This end cap closes a dry motor cylinder in a diving model and lets a turning shaft and a sliding rod out into the water. Datum: tube axis and the cap's wet face; x to port, y up, z inward; mm.

- Tube: 76.2 outside, bored to 71.0 for 17 from its end, which stands at z = 6.
- Shaft: 4 mm at (0, 17); up to 0.7 N·m and 700 rpm, or 0.026 N·m and 7,800 rpm.
- Rod: 3 mm at (22, 1), sliding 13 each way with up to 51 N.
- Dry side: three 4 mm tie rods with M3 stubs 9 long at (±25, 14.5) and (0, −29); motor posts on M3 at (±18, 21); servo tray on M3 at (0, −5.5) and (0, −19.5).
- Wet side: the hull locates it by 3 mm dowels at (−13, 8) and (−13, −16), with an M3 screw at (−13, −4).
- Water at 0.3 bar. The cap must come off without damage.
- 24 a year.

Everything meets in this cap, so its thickness comes from the shaft. A lip seal starts 1.5 mm behind the wet face, a 624 ball bearing sits at 6 to 11 mm and a second at 17 to 22 mm. That makes the cap 22 mm thick, and the 6 mm between the bearings steadies the shaft. Seal and bearings all go in from the dry face, in steps of 12 and 12.98 mm.

I choose acetal: it hardly swells in water, cuts cleanly and takes threads. The cap is turned, then milled and drilled. Its spigot is 70.7 mm, with two grooves for 3 mm cord squeezed 19%.

The rod gets a 5.5 mm seat, 9.5 mm deep, for a 5 mm bush and two small O-rings. Dowel holes are 2.98 mm, a light press. Each tie rod has a 4.1 mm recess, 3 mm deep, that supports its shank above the thread. Two slots in the flange let a blade push against the tube's end to open it.

CAD program (CadQuery, mm):

```python
"""Drive cap, on the brief's axes: +z points inward, -z toward the water."""

import cadquery as cq

SIDES = (-1, 1)  # starboard, port
LEAD_IN = 0.4
TUBE_D = 76.2
SEAT_WALL = 2.6
CAP_FLANGE, CAP_L, CAP_PLAY = 6, 22, 0.3
PRY_SLOT = 2.5  # two in each flange, for a blade against the tube's end
GROOVES = (8, 14)
GROOVE_W = 4
GROOVE_GAP = 2.425
SHAFT_RISE, ROD_Y, ROD_RISE, ROD_D = 17, 22, 1, 3
TIE_RODS = ((-25, 14.5), (25, 14.5), (0, -29))
TIE_D = 4
TIE_SEAT = 3
TIE_STUB = 9
TIE_FOOT = CAP_L - TIE_SEAT
DOWELS, LOCK_SCREW = ((-13, 8), (-13, -16)), (-13, -4)  # the dowels place the cap on the hull, and the screw holds it there
DOWEL_L = 12
DOWEL_SEAT = 2.98
LOCK_TAP = 9
SEAL_D = 12
SEAL_X = 1.5
SEAL_MOUTH = 7
BEARING_W = 5
BEARING_SEAT = 12.98
BEARINGS = (6, CAP_L - BEARING_W)
ROD_SEAT_D = 5.5
ROD_SEAT_L = 9.5
ROD_CLEAR = ROD_D + 0.2
SERVO_RISE = -12.5
TRAY_SCREW = 7
SPACERS = ((-18, 21), (18, 21))
SPACER_TAP = 10.5


def from_inside(body, points, z=CAP_L):
    """Points for holes that run toward the water."""
    return body.copyWorkplane(cq.Workplane("XY", origin=(0, 0, z))).pushPoints(points)


def from_water(body, points):
    """Points on the wet face, for holes that run inward."""
    wet_face = cq.Plane(origin=(0, 0, 0), xDir=(1, 0, 0), normal=(0, 0, -1))
    return body.copyWorkplane(cq.Workplane(wet_face)).pushPoints([(x, -y) for x, y in points])


def tapped(place, body, points, depth, d=3, core=2.5, more=2, **where):
    """A blind thread, and its drilled core beyond."""
    body = place(body, points, **where).hole(d, depth)
    return place(body, points, **where).hole(core, depth + more)


def cap_profile(tube_d):
    """The outside of an end cap, from its wet face: a flange, and a spigot with two O-ring grooves."""
    flange, spigot, root = tube_d / 2 - 0.1, (tube_d - CAP_PLAY) / 2 - SEAT_WALL, groove_root(tube_d) / 2
    grooves = [corner for z in GROOVES for corner in [(spigot, z), (root, z), (root, z + GROOVE_W), (spigot, z + GROOVE_W)]]
    return [(flange - 1, 0), (flange, 1), (flange, CAP_FLANGE), (spigot, CAP_FLANGE), *grooves, (spigot, CAP_L - 1.5), (spigot - 0.8, CAP_L)]


def groove_root(tube_d):
    return tube_d - 2 * SEAT_WALL - 2 * GROOVE_GAP


def pry_floor(tube_d):
    return tube_d / 2 - SEAT_WALL + 0.2


def cap_blank(tube_d):
    blank = (
        cq.Workplane("XZ")
        .polyline([(0, 0), *cap_profile(tube_d), (0, CAP_L)])
        .close()
        .revolve(360, (0, 0), (0, 1))
    )
    slots = (
        cq.Workplane("XY", origin=(0, 0, CAP_FLANGE - PRY_SLOT))
        .pushPoints([(side * (pry_floor(tube_d) + tube_d / 2), 0) for side in SIDES])
        .rect(tube_d, 2 * tube_d)
        .extrude(PRY_SLOT)
    )
    return blank.cut(slots)


TRAY_HOLES = [(0, SERVO_RISE + way * TRAY_SCREW) for way in SIDES]
TIE_TAP, TRAY_TAP, TIE_SEAT_D = TIE_STUB + 1.5, 8, TIE_D + 0.1


def tie_rod_seats(body, points):
    body = from_inside(body, points).hole(TIE_SEAT_D, TIE_SEAT)
    return tapped(from_inside, body, points, TIE_TAP, z=TIE_FOOT)


seat, shaft = [(ROD_Y, ROD_RISE)], [(0, SHAFT_RISE)]

cap = cap_blank(TUBE_D)
cap = from_inside(cap, shaft).hole(SEAL_MOUTH)
cap = from_inside(cap, shaft).hole(SEAL_D, CAP_L - SEAL_X)
cap = from_inside(cap, shaft).cskHole(BEARING_SEAT, BEARING_SEAT + 2 * LEAD_IN, 90, CAP_L - BEARINGS[0])
cap = from_water(cap, seat).hole(ROD_CLEAR)
cap = from_water(cap, seat).cskHole(ROD_SEAT_D, ROD_SEAT_D + 2 * LEAD_IN, 90, ROD_SEAT_L)
cap = from_water(cap, DOWELS).cskHole(DOWEL_SEAT, DOWEL_SEAT + 2 * LEAD_IN, 90, DOWEL_L / 2 + 1)
cap = tapped(from_water, cap, [LOCK_SCREW], LOCK_TAP)
cap = tie_rod_seats(cap, TIE_RODS)
cap = tapped(from_inside, cap, SPACERS, SPACER_TAP)
cap = tapped(from_inside, cap, TRAY_HOLES, TRAY_TAP)

result = cap
```
